- Ties the free ends of 28 UV-C lamps to a central column, halfway up a lamp tower.
- Datum: the column's axis at the ring's mid-height; angles from the first lamp.
- Inside are four rod ends with M4 threads, at radius 129.4 mm and at 38.6°, 141.4°, 218.6° and 321.4°. The second and fourth lie 8.5 mm lower than the others. The ring comes down over them from above.
- Outside are 14 lamp holders, evenly spaced, each 30 mm high. Their pockets are open toward the axis, and the ring must close them. The lamps' soft liners reach in to radius 135.75 mm.
- Each holder has two M3 x 30 screws, 13 mm to each side of its centre, with 25 mm of their length in the holder.
- A hand may push it sideways with 100 N.
- Constant UV-C and warm lamps; 250 a year.

The neighbours leave a narrow band between the rods at 129.4 mm and the liners at 135.75 mm. The ring fills it: 135.5 mm outer radius and a 6 mm wall.

Cut from plate, most of the metal would be scrap. I roll a 5052 strip, weld it and then mill the bore, because a rolled hoop is not round enough for a 0.1 mm gap at the rods. A 1 mm lead-in at the lower edge guides it over their ends. Bare aluminium withstands the UV-C.

It is 30 mm high, like the holders, so it closes their pockets over the full depth. The 28 M3 threads are cut straight into the wall, where the screws reach about 5 mm deep. No nuts are needed inside, where no hand reaches once the lamps are in. Four 4.5 mm holes, two of them 8.5 mm lower, pass the screws into the rods.

CAD program (FreeCAD, mm):

```python
"""Middle ring."""

import math

import FreeCAD as App
import Part
from FreeCAD import Vector

LAMPS = 14
LAMP_STEP = 360 / LAMPS
LAMP_ANGLES = [k * LAMP_STEP for k in range(LAMPS)]
RING_R, RING_T, RING_H, LEAD_IN = 135.5, 6, 30, 1
SPOKE_ANGLES = [k * LAMP_STEP for k in (1.5, 5.5, 8.5, 12.5)]
SPOKE_ENDS = list(zip(SPOKE_ANGLES, (0, -8.5) * 2))  # angle and height: the two rods cross inside the column
BLOCK_SCREW = 13
CLEAR = {3: 3.4, 4: 4.5, 5: 5.5, 6: 6.6, 8: 9}  # clearance holes


def polar(r, angle, z=0, side=0):
    c, s = math.cos(math.radians(angle)), math.sin(math.radians(angle))
    return Vector(r * c - side * s, r * s + side * c, z)


def radial_hole(radius, angle, z=0, side=0):
    """A cylinder pointing outward from Z, right through the wall of the ring."""
    return Part.makeCylinder(radius, 3 * RING_T, polar(RING_R - 2 * RING_T, angle, z, side), polar(1, angle))


# milled after welding, with a lead-in for the spokes
bore_r = RING_R - RING_T
profile = Part.makePolygon([
    Vector(bore_r + LEAD_IN, 0, -RING_H / 2),
    Vector(RING_R, 0, -RING_H / 2),
    Vector(RING_R, 0, RING_H / 2),
    Vector(bore_r, 0, RING_H / 2),
    Vector(bore_r, 0, -RING_H / 2 + LEAD_IN),
    Vector(bore_r + LEAD_IN, 0, -RING_H / 2),
])
ring = Part.Face(profile).revolve(Vector(0, 0, 0), Vector(0, 0, 1), 360)

holes = [radial_hole(1.5, a, 0, s * BLOCK_SCREW) for a in LAMP_ANGLES for s in (-1, 1)]  # M3
holes += [radial_hole(CLEAR[4] / 2, a, z) for a, z in SPOKE_ENDS]
ring = ring.cut(holes)

result = ring
Part.show(result)
```
